- Closes the right flank of a toy spider's abdomen and hides the beams and the power module behind it.
- Two 4.8 mm snap pins hold it, 24 mm apart fore and aft at one height. Datum: the front pin, in the middle of the panel's 8 mm pin layer.
- The pins come through a beam whose face is 4.1 mm inboard of that middle. Their lips catch a shoulder 3.0 mm outboard of it.
- Moving legs and their brackets stay 16 mm or more outboard.
- From 12 mm ahead of the datum, a frame below reaches up to 20.2 mm under the pins.
- The cover should run about 45 mm forward and 35 mm rearward, and 35 mm down where nothing is in the way.
- Load: a child's grip, about 10 N.
- 30,000 units a year.

A large cover with small loads calls for a thin shell, so the skin is 1.2 mm of ABS. It bulges outward as it goes down, to about 9.5 mm from the pins' middle at the lower edge, which stays inside the 16 mm that the legs leave. The bulge also stiffens the sheet against a grip.

Behind, the panel drops 35 mm. Ahead of the frame's edge the lower line rises to 19 mm and less under the pins and clears the frame. The front runs out in a curved horn.

Two hubs, 8 mm across, stand inward from the skin to the beam and carry the snap holes. Between them the top edge turns inward as a shoulder, which closes the gap between skin and beam.

Injection moulding draws it across the spider, along the pin holes. No slide is needed, and the parting line follows the bulge.

The model, in build123d:

```python
"""Right side panel.

x points forward, z up and -y outboard. The datum, the front pin in the middle of its layer, is at (-40, 0, 0).
"""

import math
from functools import cache
from build123d import *

PITCH = 8
THICK = 7.8  # along a hole
WIDE = 7.6  # across a beam; 7.4 would leave too thin a rim
DRAFT = 0.6
HOLE = 4.9
RECESS, RECESS_DEEP, RECESS_LEAD, SHOULDER = 6.2, 0.9, 20, 0.2  # takes a pin's collar or lip; its wall and its chamfered shoulder lead the pin in
WALL = 1.2
HALF, RADIUS = THICK / 2, WIDE / 2
SEAT = HALF - RECESS_DEEP  # from the middle of a hole to the shoulder that a lip catches
SIDE_PLAN = [(-77, -2), (-35, -2), (-33, 0.8), (-6, -1.5), (6, -14), (4, -16.5), (-29, -19), (-37, -35), (-66, -35), (-77, -22)]
SIDE_BULGE = [(4, 3.9), (-14, 7.6), (-36, 9.5)]  # height, and how far the skin stands out
SIDE_SHOULDER = (1.9, 1.5)  # between its hubs the skin turns inward, and runs level from this distance and height
X = Vector(1, 0, 0)
Y = Vector(0, 1, 0)
LOW = (Align.CENTER, Align.CENTER, Align.MIN)
ALONG_Y = Plane(origin=(0, 0, 0), x_dir=X, z_dir=Y).location


def drafted(depth):
    return depth * math.tan(math.radians(DRAFT))


@cache
def pin_hole(both_ends=True):
    """Round hole along z. With both_ends it has two recesses and two core pins; else one of each, at +z."""
    mouth = RECESS / 2 - (RECESS_DEEP - SHOULDER) * math.tan(math.radians(RECESS_LEAD))
    upper = [(HOLE / 2 + drafted(SEAT), SEAT), (mouth, SEAT + SHOULDER), (RECESS / 2, HALF), (RECESS / 2, HALF + 0.1), (0, HALF + 0.1)]
    lower = [*[(r, -z) for r, z in reversed(upper)], (HOLE / 2, 0)] if both_ends else [(0, -HALF - 0.1), (HOLE / 2 - drafted(HALF + 0.1), -HALF - 0.1)]
    with BuildPart() as hole:
        with BuildSketch(Plane.XZ):
            Polygon(*lower, *upper, align=None)
        revolve(axis=Axis.Z)
    return hole.part


def block(x0, x1, y0, y1, z0, z1):
    """A box that narrows from z0 toward z1."""
    with BuildPart() as box:
        with BuildSketch(Plane.XY.offset(z0)):
            with Locations(((x0 + x1) / 2, (y0 + y1) / 2)):
                Rectangle(abs(x1 - x0), abs(y1 - y0))
        extrude(amount=z1 - z0, taper=DRAFT)
    return box.part


def post(at, d, z0, z1):
    """A round boss or core pin that narrows from z0 toward z1."""
    with BuildPart() as cone:
        with BuildSketch(Plane.XY.offset(z0)):
            with Locations(at):
                Circle(d / 2)
        extrude(amount=z1 - z0, taper=DRAFT)
    return cone.part


SIDE_HOLES = (-8, -5)


def bulge(sink):
    """All that lies inside the left side panel's outer skin, or inside a surface so far under it; y is from its hubs' middle."""
    points = [(y - sink, z) for z, y in SIDE_BULGE]
    with BuildPart() as body:
        with BuildSketch(Plane.YZ):
            with BuildLine():
                ThreePointArc(*points)
                Polyline(points[2], (points[2][0], -80), (-60, -80), (-60, 60), (points[0][0], 60), points[0])
            make_face()
        extrude(amount=15 * PITCH, both=True)
    return body.part


def shoulder(sink):
    """All that lies inside the left side panel's shoulder, or inside a surface so far under it."""
    (rear, foot), (front, _) = SIDE_PLAN[:2]
    (y, z), skin = SIDE_SHOULDER, 5.3
    with BuildPart() as body:
        with BuildSketch(Plane.YZ.offset(rear)):
            with BuildLine():
                RadiusArc((y, z - sink), (skin - sink, foot - 0.2), 4.4 - sink)
                Polyline((skin - sink, foot - 0.2), (-HALF, foot - 0.2), (-HALF, z - sink + drafted(y + HALF) * (1 if sink else -1)), (y, z - sink))
            make_face()
        extrude(amount=front - rear)
    return body.part


def make_left_side_panel():
    rear, notch, horn, arch, tip, *lower = SIDE_PLAN
    hubs = [Pos(x * PITCH, 0) * ALONG_Y for x in SIDE_HOLES]
    with BuildPart() as piece:
        with BuildSketch(Plane.XZ):
            with BuildLine():
                Polyline(tip, *lower, rear, notch, horn)
                ThreePointArc(horn, arch, tip)
            make_face()
        extrude(amount=2 * PITCH, both=True)
        add(bulge(0), mode=Mode.INTERSECT)
        add(bulge(WALL), mode=Mode.SUBTRACT)
        add((shoulder(0) - shoulder(WALL)) & (ALONG_Y * block(rear[0] - 0.02, notch[0] + 0.02, -PITCH, PITCH, PITCH, 0.1 - HALF)))
        for at in hubs:
            add([at * post((0, 0), WIDE + 0.4, SIDE_SHOULDER[0], -HALF), at * Pos(0, 0, SIDE_SHOULDER[0]) * Cylinder(RADIUS + 0.2, HALF + 0.9 - SIDE_SHOULDER[0], align=LOW, mode=Mode.PRIVATE)])
        add([at * pin_hole() for at in hubs] + [at * post((0, 0), RECESS + 0.1, PITCH, HALF) for at in hubs], mode=Mode.SUBTRACT)
    return piece.part


with BuildPart() as piece:
    add(mirror(make_left_side_panel(), about=Plane.XZ, mode=Mode.PRIVATE))

result = piece.part
```
